- Floor-length skirt of a life-size waitress robot: it hides the frame and carries no tray load. Heights from the floor, x and y from the robot's axis, y rearward.
- Waist: rests on a steel plate at 987 mm, with M6 screws from above at (±85, ±28). A mast foot, 88 × 100 with 10 mm corners, passes through its top.
- Hem: at 205 mm it is joined for good to a base ring, 638 × 628. Four 18 mm dowels at 268 radius, on the diagonals, guide it with 2 mm of play. Two 20 mm grommets pass at (0, ±294).
- Rear: a battery, 153 wide and 240 high, comes out through a hatch centred at 450 mm. The hatch's inner frame takes 20 mm of the opening on every side.
- A 3 inch loudspeaker sounds rearward at 840 mm.
- 120 a year, indoors.

Such a large, seamless and lightly loaded shell suits rotational moulding: PA6, 3 mm thick, made closed and then routed open at waist, hem and hatch. Steel tools for a part 785 mm high would not pay at this volume.

The skirt hangs from its top, where four 6.6 mm holes take the screws. A 134 mm round opening clears the mast's foot. The hem keeps a flange outside a 250 mm radius, with 22 mm holes for the dowels. They only guide it, because a moulding this long may come out several millimetres long or short.

The hatch opening is 230 × 380 mm with 36 mm corners, cut square to the sloping back. Inside the frame 190 mm of width remains for the 153 mm battery. Sound leaves through 37 holes of 5 mm, which are drilled rather than cut as one window, so the back still looks like a skirt.

The model, in CadQuery:

```python
"""Skirt."""

import math
import cadquery as cq

WALL = 3
EDGE = 6  # radius of moulded edges
HEM = 205
WAIST = 990
SKIRT_ROWS = [(HEM, 319, -314, 314, 2.3), (270, 305, -300, 300, 2.3), (400, 271, -262, 262, 2.3), (560, 231, -216, 216, 2.3), (720, 193, -170, 170, 2.3),
              (820, 168, -140, 139, 2.4), (880, 151, -118, 115, 2.5), (940, 139, -103, 98, 2.6)]
WAISTBAND_ROWS = [(916, 136, -100, 95, 2.6), (936, 144, -108, 102, 2.6), (962, 144, -108, 101, 2.6), (WAIST, 144, -107, 100, 2.7)]  # the skirt leaves it in a crease
COLLAR_D = 134
SKIRT_FLANGE_R = 250
HEM_SCREW_R = 268
HEM_PLAY = 2
HEM_DOWEL_D = 18
HEM_HOLE_D = HEM_DOWEL_D + 2 * HEM_PLAY
HEM_SCREWS = [(HEM_SCREW_R * math.cos(math.radians(a)), HEM_SCREW_R * math.sin(math.radians(a))) for a in (45, 135, 225, 315)]
HEM_GROMMETS, HEM_GROMMET = [(0, -294), (0, 294)], (20, 2 * WALL)  # the band's leads and their plugs pass both flanges here
WAIST_SCREWS = [(x, y) for x in (85, -85) for y in (28, -28)]
HATCH_TILT = 74  # square to the skirt's back
HATCH_PLACE = cq.Location((0, 247, 450), (-HATCH_TILT, 0, 0))
HATCH_W = 230
HATCH_H = 380
HATCH_R = 36
SPEAKER_Z, GRILLE_D, GRILLE_PITCH = 840, 5, 11
CLEAR = {3: 3.4, 4: 4.5, 5: 5.5, 6: 6.6}  # ISO 273 clearance holes


def faired(rows):
    """A smooth skin through the rows: gives the point at a share of its length and an angle round it."""
    steps = [math.hypot(b[0] - a[0], max(abs(v - u) for u, v in zip(a[1:4], b[1:4]))) for a, b in zip(rows, rows[1:])]
    at = [sum(steps[:k]) for k in range(len(rows))]
    rates = [[(v - u) / h for u, v in zip(a, b)] for a, b, h in zip(rows, rows[1:], steps)]
    slopes = [[(p * k + q * h) / (h + k) for p, q in zip(a, b)] for a, b, h, k in zip(rates, rates[1:], steps, steps[1:])]
    slopes = [[2 * r - s for r, s in zip(rates[0], slopes[0])], *slopes, [2 * r - s for r, s in zip(rates[-1], slopes[-1])]]

    def point(share, angle):
        k = min(max(sum(a <= share * at[-1] for a in at) - 1, 0), len(steps) - 1)
        h, t = steps[k], (share * at[-1] - at[k]) / steps[k]
        z, half, front, back, n = ((1 + 2 * t) * (1 - t) ** 2 * a + t * (1 - t) ** 2 * h * p + t * t * (3 - 2 * t) * b + t * t * (t - 1) * h * q
                                   for a, b, p, q in zip(rows[k], rows[k + 1], slopes[k], slopes[k + 1]))
        c, s = math.cos(angle), math.sin(angle)
        full = (abs(c) ** n + abs(s) ** n) ** (-1 / n)
        return cq.Vector(half * full * c, (back + front) / 2 + (back - front) / 2 * full * s, z)

    return point


def skin_at(point, z, angle, depth=0, share=0.5):
    """The point at height z that lies depth under a faired skin."""
    def under(s):
        out = (point(s, angle + 1e-3) - point(s, angle - 1e-3)).cross(point(s + 1e-3, angle) - point(s - 1e-3, angle)).normalized()
        return point(s, angle) - out * depth

    last, spot = (share - 0.02, under(share - 0.02).z), under(share)
    while abs(spot.z - z) > 1e-3:
        last, share = (share, spot.z), share + (z - spot.z) * (share - last[0]) / (spot.z - last[1])
        spot = under(share)
    return cq.Vector(spot.x, spot.y, z)


def lofted(rows, depth, count):
    """The solid through the rows, or the room that lies depth under its skin."""
    point, low, high, rings = faired(rows), rows[0][0], rows[-1][0], []
    for share in (k / (count - 1) for k in range(count)):
        z = low + depth + (point(share, 0).z - low) * (1 - 2 * depth / (high - low))
        ring = [skin_at(point, z, math.tau * (j + 1.5) / 28, depth, share) for j in range(28)]
        rings.append(cq.Wire.assembleEdges([cq.Edge.makeSpline(ring, periodic=True, parameters=list(range(29)))]))
    return cq.Workplane(obj=cq.Solid.makeLoft(rings))


def skirt_body(depth=0):
    waistband = lofted(WAISTBAND_ROWS, depth, 10).edges(">Z").fillet(EDGE - depth)
    body = lofted(SKIRT_ROWS, depth, 24).edges("<Z").fillet(EDGE - depth)
    return body.union(waistband.mirror("YZ"))


def on_skin(body, start, end):
    """Where a line from inside leaves a body towards the back, facing out of it."""
    inside = cq.Edge.makeLine(cq.Vector(*start), cq.Vector(*end)).intersect(body)
    spot = max(inside.Vertices(), key=lambda vertex: vertex.Center().y)
    face = min(body.Faces(), key=lambda face: face.distance(spot))
    return cq.Plane(origin=spot.Center(), normal=face.normalAt(spot.Center()))


HOLE_LEAD = 4  # a drill starts this far above the skin
through = WALL + 2

outside = skirt_body()

waist_holes = (
    cq.Workplane("XY", origin=(0, 0, WAIST - through))
    .pushPoints(WAIST_SCREWS)
    .circle(CLEAR[6] / 2)
    .extrude(through + HOLE_LEAD)
)
hem_holes = (
    cq.Workplane("XY", origin=(0, 0, HEM - HOLE_LEAD))
    .pushPoints(HEM_SCREWS)
    .circle(HEM_HOLE_D / 2)
    .extrude(through + HOLE_LEAD)
)
grommet_holes = (
    cq.Workplane("XY", origin=(0, 0, HEM - HOLE_LEAD))
    .pushPoints(HEM_GROMMETS)
    .circle(HEM_GROMMET[0] / 2)
    .extrude(through + HOLE_LEAD)
)

grille = [(0, 0), *[(k * GRILLE_PITCH * math.cos(math.tau * j / 6 / k), k * GRILLE_PITCH * math.sin(math.tau * j / 6 / k)) for k in (1, 2, 3) for j in range(6 * k)]]
mouth = on_skin(outside.val(), (0, 0, SPEAKER_Z), (0, 400, SPEAKER_Z))
grille_holes = (
    cq.Workplane(mouth)
    .workplane(offset=-4 * WALL)
    .pushPoints(grille)
    .circle(GRILLE_D / 2)
    .extrude(4 * WALL + HOLE_LEAD)
)

hem_opening = cq.Workplane("XY", origin=(0, 0, HEM)).circle(SKIRT_FLANGE_R).extrude(2 * WALL, both=True)
waist_opening = cq.Workplane("XY", origin=(0, 0, WAIST)).circle(COLLAR_D / 2).extrude(2 * WALL, both=True)
hatch_opening = (
    cq.Workplane(cq.Plane(HATCH_PLACE))
    .placeSketch(cq.Sketch().rect(HATCH_W, HATCH_H).vertices().fillet(HATCH_R))
    .extrude(60, both=True)
)

result = (
    outside
    .cut(skirt_body(WALL))
    .cut(waist_holes)
    .cut(hem_holes)
    .cut(grommet_holes)
    .cut(grille_holes)
    .cut(hem_opening)
    .cut(waist_opening)
    .cut(hatch_opening)
)
```
